- An instrument's working deck stands over its base plate on four of these supports, near the corners.
- Datum: top face of the base plate. The deck's underside is at 286 mm.
- Base plate: 6 mm thick, with a clearance hole for an M4 screw on the support's axis; 10 mm of the screw reaches past the plate.
- Deck: 15 mm thick, with a countersunk M4 hole on the same axis; again 10 mm of screw reaches through.
- The nearest side plate is 12 mm from the axis.
- Load: the deck's equipment and a person leaning on it. Take 500 N down on one support.
- Dry space below the deck, with traces of solvent vapour.
- 1,200 needed each year.

Five hundred newtons is little for a column of this length, so the ends decide more than the shaft does. A 12 mm round bar leaves 4 mm of wall round an M4 thread and stays 6 mm clear of the side plate. Buckling, taken as pinned at both ends, needs π² x 69,000 x 1,018 / 286² = 8,500 N, seventeen times the load.

The part is 6061-T6 bar, faced to 286 mm in the lathe, since the four lengths together set how level the deck lies. Both ends have the same 0.5 mm chamfer and the same M4 thread, 11.5 mm deep for 10 mm of screw. The post therefore has no wrong way up. Anodising is enough for the traces of vapour.

The part in build123d (millimetres):

```python
"""Deck post."""

from build123d import *

ARCH_Z = 26
BASE_T = 6
DECK_T = 12
DECK_Z = 330
BASE_Z = ARCH_Z + BASE_T
DECK_LOW = DECK_Z - DECK_T
POST_D = 12
GAS_THREAD, PORT_THREAD = 9.73, 6.35  # G1/8 and 1/4-28 UNF
PITCH = {2.5: 0.45, 3: 0.5, 4: 0.7, 5: 0.8, 6: 1, 8: 1.25, 10: 1.5, PORT_THREAD: 0.907, GAS_THREAD: 0.907}
DOWN = (0, 0, -1)
FRONT = (1, 0, 0)
FAR = (0, 1, 0)
BELOW = (Align.CENTER, Align.CENTER, Align.MAX)


def spot(point, way, across=None):
    """A place whose z axis points that way."""
    return Location(Plane(point, x_dir=across or (FAR if way[0] else FRONT), z_dir=way))


def outline(*corners):
    """A face through corners (x, y) or (x, y, radius)."""
    with BuildSketch() as face:
        Polygon(*[corner[:2] for corner in corners], align=None)
        for x, y, radius in (corner for corner in corners if len(corner) == 3):
            fillet(face.vertices().sort_by_distance((x, y, 0))[0], radius)
    return face.sketch if face.face().normal_at().Z > 0 else Sketch([-face.face()])


def drill(places, d, depth, start=0):
    with Locations(*[place * Pos(0, 0, -start) for place in places]):
        Cylinder(d / 2, depth, align=BELOW, mode=Mode.SUBTRACT)


def tapped(places, d, depth, start=0):
    """A blind thread, with the tap drill's room under it."""
    drill(places, d, depth, start)
    drill(places, round(d - PITCH[d], 2), depth + 2 * PITCH[d], start)


def spun(*points):
    """Turns a profile of (radius, z) about the z axis."""
    revolve(Plane.XZ * outline(*points), Axis.Z)


def tapped_rod(d, length, thread, depth, ends=2):
    """A rod along z with chamfered ends, tapped at the bottom or at both."""
    spun((0, 0), (d / 2 - 0.5, 0), (d / 2, 0.5), (d / 2, length - 0.5), (d / 2 - 0.5, length), (0, length))
    tapped([spot((0, 0, 0), DOWN), Pos(0, 0, length)][:ends], thread, depth)


with BuildPart() as post:
    tapped_rod(POST_D, DECK_LOW - BASE_Z, 4, 11.5)

result = post.part
```
